- Side piece of a fork at the end of a folding-frame link on a tank vehicle. Two per fork join the link's tube to two lugs that hold an actuator's shaft.
- Datum: the actuator's axis, and the tube's centre line square to it.
- Tube: 50.8 wide, 76.2 high along the axis, ending 56 mm before the axis. The cheeks lie on its two sides.
- Lugs: 50.8 wide, between the cheeks, 66.5 to 85.5 mm above and below the centre line. They start 115 mm before the axis.
- The actuator's barrel, 100 mm across and 128 high, turns inside the fork and must not touch.
- Load: up to 2.85 kN·m bending the link up or down, and 650 N·m about the actuator's axis.
- Wet sludge, hosed down. 16 a year.

The cheek has to spread from a 76 mm tube to lugs 171 mm apart over their outer faces, and stop before the barrel.

A flat profile does this, so it is cut by laser from 6.35 mm S355 plate, which welds to the tube, and is painted after welding. It overlaps the tube's side by 142 mm, which gives long seams. From 168 mm before the axis it widens to full height over 50 mm. A 60 mm radius eases the inside corner, where the outline leaves the tube's edge.

The plate ends 45 mm before the axis. At its inner face the round barrel is 43 mm from the axis there, so about 2 mm stay clear.

Past the tube's end the two cheeks could carry the bending even without the lugs. Their section is 2 × 6.35 × 171² / 6 = 61,900 mm³, so 2.85 kN·m gives 46 MPa. The plate is symmetrical, so one cut part serves both sides of every fork.

The part in build123d (millimetres):

```python
"""Yoke cheek. x runs along the tube's centre line from the pivot at the link's other end, so the actuator's axis is at x = LINK; y runs along that axis."""

from build123d import *

T6 = 6.35
T19 = 19.05
LINK = 570
TUBE_H = 76.2
SHAFT_HALF, SHIM_T = 66, 0.46  # the fold actuator's shaft; shims are picked from the stock sheets to suit each welded fork
YOKE_ROOT = LINK - 168
YOKE_FULL = LINK - 118
YOKE_END = LINK - 45
YOKE_GAP = SHAFT_HALF + SHIM_T
YOKE_HALF, YOKE_BLEND = YOKE_GAP + T19, 60


def mirrored(spots):
    """An outline from its upper half."""
    return [*spots, *[(x, -y) for x, y in reversed(spots) if y]]


def round_corners(sketch, spots, r):
    """Rounds the corner nearest to each spot."""
    fillet([sketch.vertices().sort_by_distance((*spot, 0))[0] for spot in spots], r)


with BuildPart() as cheek:
    with BuildSketch() as outline:
        Polygon(*mirrored([(YOKE_END, YOKE_HALF), (YOKE_FULL, YOKE_HALF), (YOKE_ROOT, TUBE_H / 2), (YOKE_ROOT - YOKE_BLEND / 2, TUBE_H / 2)]), align=None)
        round_corners(outline, mirrored([(YOKE_ROOT, TUBE_H / 2)]), YOKE_BLEND)
    extrude(amount=T6)

result = cheek.part
```
